The drop front of a dressing case is held shut by a sprung hook, and this piece gives the hook something to hold.

Measure from the front's middle, from the table up, and from the front's rear face inward. The hook comes in at the middle, 138 mm up. It has a 3 mm neck and then a 6 mm barb, whose square shoulder lies 2.8 mm in. To release, it sinks 3 mm and must then pass freely. The front is 19 mm mahogany and shuts flat against a rail, so nothing may stand out of its rear face. Inside it, from 123.5 mm up, is a lock 50 mm wide about the middle, with only 8.4 mm of wood behind it. The barb's tip reaches 8.1 mm in, so the front has a hollow for it, 10 mm wide, 14 mm high and 9 mm deep, centred 135.1 mm up, which opens into the lock's mortise.

If the case tips forward, the front pulls with about 5 N; allow 25 N for knocks. Used indoors; 40 a year.

A flat plate let in flush does this. It is laser-cut from 2.5 mm brass C260 and tumbled, and leaves 0.3 mm of play before the barb's shoulder.

The slot is 8 x 9 mm, and the plate sits with its centre 2.9 mm below the hook's. The slot's top edge is then 1.6 mm above the hook's centre: it clears the neck by 0.1 mm and the barb laps it by 1.4 mm. When the hook sinks 3 mm, the barb passes 1.6 mm below that edge.

The plate is 78 mm long because of the lock. Screws 10 mm long would run into it near the middle, so the two countersunk holes are 33 mm out on each side. Between them 25 N bends the plate with 25 x 66 / 4 = 413 N mm. The 6 mm of metal left beside the slot sees about 66 MPa, which brass sheet bears easily.

CAD program (OpenSCAD, mm):

```openscad
// Keeper. The origin is the middle of its flush face, 135.1 mm above the table; y points up and z out of the front's rear face.

$fn = 96;

CLEAR_D = 3.2;
CSK_D = 6;
PLATE_T = 2.5;
KEEPER = [78, 15];
KEEPER_SCREWS = [-33, 33];

eps = 0.01;

module rounded_rect(size, r) {
    offset(r) offset(delta = -r) square(size, center = true);
}

module opening() {
    translate([0, 0, -PLATE_T - eps])
        linear_extrude(PLATE_T + 2 * eps)
            rounded_rect([8, 9], 3.2);
}

// 90 degree countersink, open at z = 0
module csk_hole() {
    rotate_extrude()
        polygon([
            [0, -PLATE_T - eps],
            [CLEAR_D / 2, -PLATE_T - eps],
            [CLEAR_D / 2, -(CSK_D - CLEAR_D) / 2],
            [CSK_D / 2 + eps, eps],
            [0, eps]
        ]);
}

module keeper() {
    difference() {
        translate([0, 0, -PLATE_T])
            linear_extrude(PLATE_T)
                rounded_rect(KEEPER, 1);
        for (x = KEEPER_SCREWS)
            translate([x, 0, 0]) csk_hole(); // 3 mm countersunk wood screws
        opening();
    }
}

keeper();
```
